- The black inner face of a tray robot's front column. It hides uprights and leads, and holds the sensors that detect dishes.
- Datum: floor under the robot's axis; x sideways, y rearward.
- Aluminium uprights: faces at y = −211, centred at x = ±70. Tray rails have their backs at y = −208 and clamp through with M5 screws at x = ±70, z = 328, 528, 748, 968. A 10 mm contact body passes at x = 0, 4 mm below each pair.
- Outer shell: inside radius 265.5; half width 129 at z = 410, 125 at 500 to 600, 146 at 991. Screw bosses end at (±100, −232), z = 386, 653, 930, for 3.5 mm screws.
- Deck seal: presses at y = −208, z = 294 to 299. Head seam: z = 993.
- Sensor boards: faces at y = −219, z = 376, 576, 796; two emitters at x = ±18.5, receiver between. No stray light may pass from one to the other. Two 2.9 mm screws hold each board, at x = ±37.
- 4,000 a year; 20 °C swings.

This is a long, shaped cover that is only squeezed between rails and uprights, so I mould it in black ABS, 3 mm thick to fill the space between uprights and rails.

- A flat face meets the rails. Bevels at 25° run back to the shell's edge and give ample draft.
- ABS grows about 0.9 mm more than aluminium over 700 mm and 20 °C. The six screws therefore sit in upright slots 5.6 mm long, and the M5 screws pass 8 mm holes. The top stops 1.5 mm below the seam.
- Wells sink the shell screws to their bosses, so that their heads lie well below the face.
- The foot runs down to z = 292, so the deck seal always meets a full face.
- Each emitter and receiver looks through its own funnel, with black walls from board to face. They measure 1.6 mm along the board; the emitters' outer walls slant most, and are only 1.1 mm thick. Each funnel ends in a separate rebate for a 1.5 mm window, with a black land of about 2 mm between windows. One shared window would carry light sideways to the receiver.

The model, in CadQuery:

```python
"""Front liner."""

import math
import cadquery as cq

RADIUS = 268.5  # base, waist and both columns lie on this cylinder
WALL = 3
GAP = 0.3
DRAFT = 1
CLEAR_D = 4
WELL_D, WELL_WALL, WELL_FLOOR = 8.5, 2, 2.5
LENS_T = 1.5
WAIST_TOP = 299
SEAM_Z = 993
SEAM_GAP = 1.5
LINER_GAP = 0.5
FRONT_EDGE = [(200, WAIST_TOP), (176, 301), (158, 307), (144, 320), (135, 345), (129, 410), (125, 500), (125, 600), (130, 770), (138, 890), (146, SEAM_Z - SEAM_GAP)]
LINER_Y, LINER_ROUND, LINER_FOOT = 208, 10, 292
LINER_BEVEL = 25
LINER_SCREWS = [(100, 386), (100, 653), (100, 930)]
LINER_BOSS_H, LINER_SLOT, LINER_BOLT_D = 14, 5.6, 8  # upright slots and wide holes take up the liners' length
TRAY_TOPS = (336, 536, 756, 976)
CATCH_Z = -12
CATCH_D = 10
BRACKET_SCREW_Z = -8  # below the tray's top
SENSOR_Z, SENSOR_SCREW_X, SENSOR_Y = 40, 37, 219  # the boards' height above the tray's top, their screws' x, and their faces' distance in front of the axis
EMITTER_X, PORT_X, PORT_MOUTH, HORN_WALL = 18.5, 23.5, (18, 11), 1.6  # two emitters and the receiver between them each look through a horn
SENSOR_PORTS = ((-PORT_X, -EMITTER_X, (6.5, 8)), (0, 0, (9, 8)), (PORT_X, EMITTER_X, (6.5, 8)))  # x of mouth and throat, and the throat's size
SENSOR_WINDOW = (21, 15, 3)  # width, height and corners
UPRIGHT_X = 70


def tan(degrees):
    return math.tan(math.radians(degrees))


def both_sides(half):
    """The whole of an outline that is symmetric about its second axis."""
    return [*half, *((-x, z) for x, z in reversed(half))]


def beside(line, by):
    """The points of an open line, moved to its left."""
    ways = [(cq.Vector(*b) - cq.Vector(*a)).normalized() for a, b in zip(line, line[1:])]
    ways = [ways[0], *ways]
    ways = [(a + b).normalized() for a, b in zip(ways, ways[1:] + ways[-1:])]
    return [(p[0] - by * w.y, p[1] + by * w.x) for p, w in zip(line, ways)]


def paces(line):
    """Length along a line of points: sections that share it loft evenly."""
    run = [0.0]
    for a, b in zip(line, line[1:]):
        run.append(run[-1] + math.dist(a, b))
    return run


def oblong(w, h, r, grow=0):
    """A rectangle with rounded corners."""
    return cq.Sketch().rect(w + 2 * grow, h + 2 * grow).vertices().fillet(r + grow)


def rod(start, length, d):
    """A round boss or hole that runs back, d across at its start; it widens as it goes."""
    return cq.Solid.makeCone(d / 2, d / 2 + length * tan(DRAFT), length, cq.Vector(*start), cq.Vector(0, 1, 0))


def liner_body(depth=0):
    """A flat face with bevels that run back to the white shell's edge, depth under the skin."""
    lean, rings = tan(LINER_BEVEL), []
    edge = [(FRONT_EDGE[0][0] + 25, WAIST_TOP - 4), *FRONT_EDGE[1:], (149, SEAM_Z + 40)]
    n, pace = len(edge), paces(both_sides(edge))
    for y in (LINER_Y + depth, RADIUS + 5):
        half = [(x + (y - math.sqrt((RADIUS - WALL) ** 2 - x ** 2)) * lean, z) for x, z in edge]
        points = [cq.Vector(x, -y, z) for x, z in beside(both_sides(half), depth * math.hypot(1, lean))]
        corners = [points[-1], cq.Vector(points[-1].x, -y, 250), cq.Vector(points[0].x, -y, 250), points[0]]
        rings.append(cq.Wire.assembleEdges([
            cq.Edge.makeSpline(points[:n], parameters=pace[:n]),
            cq.Edge.makeLine(points[n - 1], points[n]),
            cq.Edge.makeSpline(points[n:], parameters=pace[n:]),
            *(cq.Edge.makeLine(a, b) for a, b in zip(corners, corners[1:])),
        ]))
    return (
        cq.Workplane(obj=cq.Solid.makeLoft(rings, True))
        .edges(">Y")
        .filter(lambda e: e.Length() > 600)
        .fillet(LINER_ROUND - depth)
    )


def sensor_horn(x, root, throat, z, grow=0):
    """A funnel that flares out from a sensor board's face: its walls let no light from the emitters reach the receiver inside the robot."""
    return (
        cq.Workplane(cq.Plane(origin=(0, -SENSOR_Y, z), xDir=(1, 0, 0), normal=(0, 1, 0)))
        .placeSketch(
            oblong(*throat, 1, grow).moved(cq.Location((root, 0, 0))),
            oblong(*PORT_MOUTH, 2, grow).moved(cq.Location((x, 0, SENSOR_Y - LINER_Y - LENS_T))),
        )
        .loft(ruled=True)
    )


liner = (
    liner_body()
    .cut(liner_body(WALL))
    .intersect(
        cq.Workplane("XY", origin=(0, 0, LINER_FOOT))
        .circle(RADIUS - WALL - LINER_GAP)
        .extrude(SEAM_Z - SEAM_GAP - LINER_FOOT)
    )
)

# wells for the screws that draw the liner onto the bosses of the white shell
core = liner_body(WALL / 2)
for px, z in LINER_SCREWS:
    y = -round(math.sqrt((RADIUS - WALL) ** 2 - px ** 2) - LINER_BOSS_H)
    for x in (px, -px):
        slot = cq.Workplane("XZ", origin=(x, y, z)).placeSketch(oblong(CLEAR_D, LINER_SLOT, CLEAR_D / 2 - 0.1)).extrude(-5)
        liner = (
            liner.union(core.intersect(cq.Workplane(obj=rod((x, y, z), 40, WELL_D + 2 * WELL_WALL))))
            .cut(cq.Workplane(obj=rod((x, y + WELL_FLOOR, z), 40, WELL_D)))
            .cut(slot)
        )

# holes for the trays' bracket screws and catches
face = cq.Workplane("XZ", origin=(0, 1 - LINER_Y, 0))
bolts = face.pushPoints([(x, z + BRACKET_SCREW_Z) for z in TRAY_TOPS for x in (UPRIGHT_X, -UPRIGHT_X)]).circle(LINER_BOLT_D / 2).extrude(5)
liner = liner.cut(bolts)
face = cq.Workplane("XZ", origin=(0, 1 - LINER_Y, 0))
catches = face.pushPoints([(0, z + CATCH_Z) for z in TRAY_TOPS]).circle((CATCH_D + 3) / 2).extrude(5)
liner = liner.cut(catches)

# the sensors of the lower three trays
for top in TRAY_TOPS[:-1]:
    z = top + SENSOR_Z
    for x in (SENSOR_SCREW_X, -SENSOR_SCREW_X):
        pilot = cq.Workplane("XZ", origin=(x, -SENSOR_Y, z)).circle(2.2 / 2).extrude(-(SENSOR_Y - LINER_Y - WALL + 0.5))
        liner = liner.union(cq.Workplane(obj=rod((x, -SENSOR_Y, z), SENSOR_Y - LINER_Y - 1, 6))).cut(pilot)
    for x, root, throat in SENSOR_PORTS:
        # the seat of the window, with a black land between each two
        rebate = cq.Workplane("XZ", origin=(x, 1 - LINER_Y, z)).placeSketch(oblong(*SENSOR_WINDOW, GAP)).extrude(1 + LENS_T)
        liner = (
            liner.union(sensor_horn(x, root, throat, z, HORN_WALL))
            .cut(rebate)
            .cut(sensor_horn(x, root, throat, z))
        )

result = liner
```
